Where a servo's lead leaves the case, water must stay out and a 40 N tug must not reach the solder joints.

The opening is a notch in a 1.3 mm wall, 6.4 wide and 2.4 high, its upper corners rounded to 0.8. A flat cover closes it from below; use that surface as height zero. An O-ring in a groove of the cover crosses below the notch, 1.1 in from the wall's outer face, and stands 0.15 proud until it is squeezed. Three PVC-covered wires, each 1.2 mm thick, pass straight through side by side at 1.7 pitch, with their centres 1.2 above zero. They are soldered into holes 3.8 mm inside the wall's inner face, in a board whose edge is 1.2 mm from that face and whose top is 0.2 below zero.

Outside, nothing may stand more than 0.8 mm proud of the wall, because the servo has to slip through a tight opening. The part goes onto the lead before assembly, and meets rain, mud and some grease. 50,000 a year.

Nitrile rubber stands the grease and takes up the notch's tolerances. The neck is 0.25 mm larger than the notch at each side and on top, so closing the cover squeezes it on all sides. Its underside is flat to match the cover, and the cover's O-ring presses into it.

Flanges trap the wall between them. The inner one reaches 1.0 mm beyond the notch and is 1.3 mm thick, because a tug pulls it against the wall. The outer one is 0.6 mm wide and only 0.5 mm thick, which keeps it inside the 0.8 mm allowed.

Each wire has its own hole, so rubber closes all round it. The rubber is bonded to the wires along its whole 3.2 mm: 3 x π x 1.2 x 3.2 = 36 mm², so 40 N means about 1.1 MPa on the bond. That is still to be pulled in a test.

It is compression moulded, parted at the wires' level, with three core pins on one slide.

CAD program (FreeCAD, mm):

```python
"""Grommet."""

import math

import FreeCAD as App
import Part
from FreeCAD import Vector

LOWER_SEAM_Z = 3.6
WALL = 1.3
INNER_R = 0.3
LEAD_PAD_PITCH = 1.7
LEAD_Z = 4.8
WIRE_D = 1.2
GROMMET_W, GROMMET_H, GROMMET_R, GROMMET_SQUEEZE, INNER_FLANGE, OUTER_FLANGE = 6.4, 2.4, 0.8, 0.25, 1.0, 0.6
GROMMET_NECK, GROMMET_NOSE, GROMMET_HEEL = WALL + 0.1, 0.5, 1.3  # its lengths in, outside and inside the wall


def grommet_section(x, grow, z=0.0):
    """The grommet across the lead, flat below at z and rounded above."""
    w = GROMMET_W / 2 + grow
    top = z + GROMMET_H + grow
    r = GROMMET_R + grow
    k = r * (1 - math.sqrt(0.5))
    edges = [
        Part.LineSegment(Vector(x, -w, z), Vector(x, w, z)),
        Part.LineSegment(Vector(x, w, z), Vector(x, w, top - r)),
        Part.Arc(Vector(x, w, top - r), Vector(x, w - k, top - k), Vector(x, w - r, top)),
        Part.LineSegment(Vector(x, w - r, top), Vector(x, r - w, top)),
        Part.Arc(Vector(x, r - w, top), Vector(x, k - w, top - k), Vector(x, -w, top - r)),
        Part.LineSegment(Vector(x, -w, top - r), Vector(x, -w, z)),
    ]
    return Part.Face(Part.Wire([e.toShape() for e in edges]))


def wire_holes(x, z, length):
    """A hole for each wire of the split ribbon, so that the rubber closes all round it."""
    return [
        Part.makeCylinder(WIRE_D / 2, length, Vector(x, i * LEAD_PAD_PITCH, z), Vector(1, 0, 0))
        for i in (-1, 0, 1)
    ]


neck = GROMMET_NECK / 2
heel = grommet_section(-neck, INNER_FLANGE).extrude(Vector(-GROMMET_HEEL, 0, 0))
middle = grommet_section(-neck, GROMMET_SQUEEZE).extrude(Vector(GROMMET_NECK, 0, 0))
nose = grommet_section(neck, OUTER_FLANGE).extrude(Vector(GROMMET_NOSE, 0, 0))
grommet = heel.multiFuse([middle, nose]).removeSplitter()

# the rim of the nose, except along its flat underside
rim = [
    e for e in grommet.Edges
    if e.CenterOfMass.x > neck + GROMMET_NOSE - 0.01 and e.CenterOfMass.z > 0.1
]
grommet = grommet.makeFillet(INNER_R, rim)

reach = neck + GROMMET_HEEL
grommet = grommet.cut(wire_holes(-reach, LEAD_Z - LOWER_SEAM_Z, 2 * reach))

result = grommet
Part.show(result)
```
